This conductor takes one pole's current out of a breaker and heats the bimetal that trips it.
- Datum: outgoing strap's M6 screw; y into the breaker, z from its back.
- Strap: 19 mm wide, on a face at z = 24; it covers the case screws at x = ±5.5, y = -7.8. Moulded seat at z = 21.
- The case is open at y = -13.7. Walls 13 mm thick part the poles, 38.1 apart; phases need 19.1 mm of air.
- Passage inward: 15.5 mm wide, y = 8 to 17, z = 21 to 38.3. Chamber floor beyond: z = 8.
- Bimetal: on an upright face at y = 26, 2.5 mm rivets at x = ±3.75, z = 19.
- Magnet yoke: behind that upright, z = 23 to 32.
- Two braids welded at x = ±3, y = 31, z = 11.
- 200 A continuous; about 8 W at 270 A.
- 18,000 a year.

Here the conductor is also the heater, so it needs some resistance. About 60 mm of brass, 15 x 3 mm, gives 0.062 x 0.06 / 45 ohm = 0.08 milliohm, and 270² x 0.08 milliohm is 6 W cold. It is more when warm; whether it reaches 8 W has to be tested. Copper would give about 2 W.

From the pad the strip climbs to z = 38 before it drops to the floor. That makes the upright 30 mm tall, with room for the rivets and the yoke one above the other. A straight drop from the pad would leave 16 mm.

The pad is 24 mm wide, and its outer corners have a radius of 8 mm. Round the end of the dividing wall the phases are then about 20 mm apart; square corners would leave about 14. Its two screws are countersunk, because the strap lies over them. An 8.75 mm hole takes the clinch nut.

A progressive die pierces the strip and bends it four times, with inside radii of 3 mm.

The model, in CadQuery:

```python
"""Load terminal. Here y runs from the breaker's middle, so the strap's M6 screw lies at y = -75. Terminal pad, heater loop and foot in one strip. The pad's round corners keep the phases apart at the open end of the case."""

import cadquery as cq

SIDES = (-1, 1)
CLINCH_HOLE = 8.75
CASE_L = 177.8
CASE_Y = CASE_L / 2
BED_H = 8
PAD_Y = -68
LINE_W = 24
LOAD_T, LOAD_H, LOAD_SCREW_Y, LOAD_PAD_R, LOAD_FIXINGS = 3, 24, -75, 8, [(s * 5.5, -82.8) for s in SIDES]
TAPPING_HEAD = 5.5
TAPPING_HOLE = 3.3
HEATER_W, HEATER_Y, HEATER_TOP, HEATER_RIVET_H, HEATER_FOOT = 15, -49, 38, 19, 11.5
HEATER_RIVET_X = HEATER_W / 4
HEATER_RIVET_HOLE = 2.6

# The section of the strip: (y, z, corner radius)
inside_r, outside_r = LOAD_T, 2 * LOAD_T
section = [
    (LOAD_SCREW_Y, LOAD_H, 0),
    (HEATER_Y - 5 * LOAD_T, LOAD_H, inside_r),
    (HEATER_Y - 5 * LOAD_T, HEATER_TOP, outside_r),
    (HEATER_Y, HEATER_TOP, outside_r),
    (HEATER_Y, BED_H + LOAD_T, inside_r),
    (HEATER_Y + HEATER_FOOT, BED_H + LOAD_T, 0),
    (HEATER_Y + HEATER_FOOT, BED_H, 0),
    (HEATER_Y - LOAD_T, BED_H, outside_r),
    (HEATER_Y - LOAD_T, HEATER_TOP - LOAD_T, inside_r),
    (HEATER_Y - 4 * LOAD_T, HEATER_TOP - LOAD_T, inside_r),
    (HEATER_Y - 4 * LOAD_T, LOAD_H - LOAD_T, outside_r),
    (LOAD_SCREW_Y, LOAD_H - LOAD_T, 0),
]
strip = cq.Workplane("YZ").polyline([(y, z) for y, z, _ in section]).close().extrude(HEATER_W / 2, both=True)
for radius in (inside_r, outside_r):
    bends = [strip.edges(cq.selectors.NearestToPointSelector((0, y, z))).val() for y, z, r in section if r == radius]
    strip = strip.newObject(bends).fillet(radius)

pad_front = -CASE_Y + 0.5
pad = (
    cq.Workplane("XY", origin=(0, (pad_front + PAD_Y) / 2, LOAD_H - LOAD_T))
    .rect(LINE_W, PAD_Y - pad_front)
    .extrude(LOAD_T)
    .edges("|Z and <Y")
    .fillet(LOAD_PAD_R)
    .edges("|Z and >Y")
    .fillet(1.5)
)

terminal = (
    strip.union(pad)
    .copyWorkplane(cq.Workplane("XY", origin=(0, 0, LOAD_H)))
    .pushPoints([(0, LOAD_SCREW_Y)])
    .hole(CLINCH_HOLE, LOAD_T)
    # Holes for countersunk tapping screws
    .pushPoints(LOAD_FIXINGS)
    .cskHole(TAPPING_HOLE, TAPPING_HEAD, 90, LOAD_T)
    .copyWorkplane(cq.Workplane("XZ", origin=(0, HEATER_Y - LOAD_T, 0)))
    .pushPoints([(s * HEATER_RIVET_X, HEATER_RIVET_H) for s in SIDES])
    .hole(HEATER_RIVET_HOLE, LOAD_T)
)

result = terminal
```
